Two upright rods guide the carriage of a small drill in a rover's tower. Six rods a year.

Datum: top of the deck. The rod stands on the floor of a socket in the tower's base, at height 3, and ends on the floor of a socket in the tower's head, at 142. Between them 122 mm are free. A screw from each end ties it in place; there is room for M3. The carriage slides 100 mm on nylon eyes 22 long. Eyes and sockets will be bored to your diameter, but 7 mm is the most they can take.

The drill pushes with 70 N, 150 N at peak, 32 mm to the side of its feed screw. The two rods share that tilting moment. Sand dust gets in, and the rods get dry lubricant only.

The feed pushes off-centre, so the rods are loaded in bending. At peak the moment is 150 × 32 = 4800 N·mm, or 2400 a rod. On a 6 mm rod that is at most 2400 / 21.2 = 113 MPa, little for shaft steel, and 6 leaves the eyes more wall than 7 would.

Nylon with sand in it scours a soft rod. I take ground shafting with a hardened skin, which is bought to size and straight, so the sliding surface needs no work.

What remains is to cut it with an abrasive wheel, as the skin blunts a saw, face it with carbide to 139, the distance between the socket floors, and tap each end M3, 9 deep. The core under the hard skin is soft enough to tap. Both ends are alike, so it can't be fitted the wrong way round. Sharp rims would shave the nylon eyes and sockets on the way in, so the carbide tool also gives each end a 0.3 mm chamfer.

The part in build123d (millimetres):

```python
"""Guide rod; z = 0 is its lower end, 3 above the top of the deck."""

import math
from build123d import *

LEAD_IN = 0.3                     # chamfer that spares the nylon eyes and sockets
COARSE = {1.6: 0.35, 2: 0.4, 2.5: 0.45, 3: 0.5, 4: 0.7, 6: 1}      # pitches
DRILL_POINT = 0.3                 # of the diameter, at 118 degrees
PILLAR_THREAD = 9
BASE_RISE = 14
SOCKET_FLOOR = 3
GUIDE_D = 6
FEED_STROKE = 100
EYE_Z = 16
EYE_L = 22
HEAD_SOCKET = 6
CARRIAGE_Z = BASE_RISE - EYE_Z + FEED_STROKE
HEAD_Z = CARRIAGE_Z + EYE_Z + EYE_L
GUIDE_L = HEAD_Z + HEAD_SOCKET - SOCKET_FLOOR
ADD, CUT = Mode.ADD, Mode.SUBTRACT
ON = (Align.CENTER, Align.CENTER, Align.MIN)


def boss(d, z0, z1, at=((0, 0),), plane=Plane.XY, mode=ADD):
    with Locations(*[plane.location * Pos(x, y, min(z0, z1)) for x, y in at]):
        Cylinder(d / 2, abs(z1 - z0), align=ON, mode=mode)


def hole(d, z0, z1, at=((0, 0),), plane=Plane.XY):
    boss(d, z0, z1, at, plane, CUT)


def cone(d0, d1, z0, z1, at=((0, 0),), plane=Plane.XY, mode=CUT):
    if z0 > z1:
        d0, d1, z0, z1 = d1, d0, z1, z0
    with Locations(*[plane.location * Pos(x, y, z0) for x, y in at]):
        Cone(d0 / 2, d1 / 2, z1 - z0, align=ON, mode=mode)


def blind_hole(d, mouth, depth, drill, drill_depth):
    """A reamed or tapped hole on the z axis over its deeper drilled hole; negative depths go down."""
    floor = mouth + drill_depth
    hole(d, mouth, mouth + depth)
    hole(drill, mouth, floor)
    cone(drill, 0, floor, floor + math.copysign(DRILL_POINT * drill, depth))


def tapped_hole(d, mouth, depth):
    blind_hole(d, mouth, depth, d - COARSE[d], depth + math.copysign(3 * COARSE[d], depth))


with BuildPart() as rod:
    boss(GUIDE_D, 0, GUIDE_L)
    chamfer(rod.edges().filter_by(GeomType.CIRCLE), LEAD_IN)
    tapped_hole(3, 0, PILLAR_THREAD)
    tapped_hole(3, GUIDE_L, -PILLAR_THREAD)

result = rod.part
```
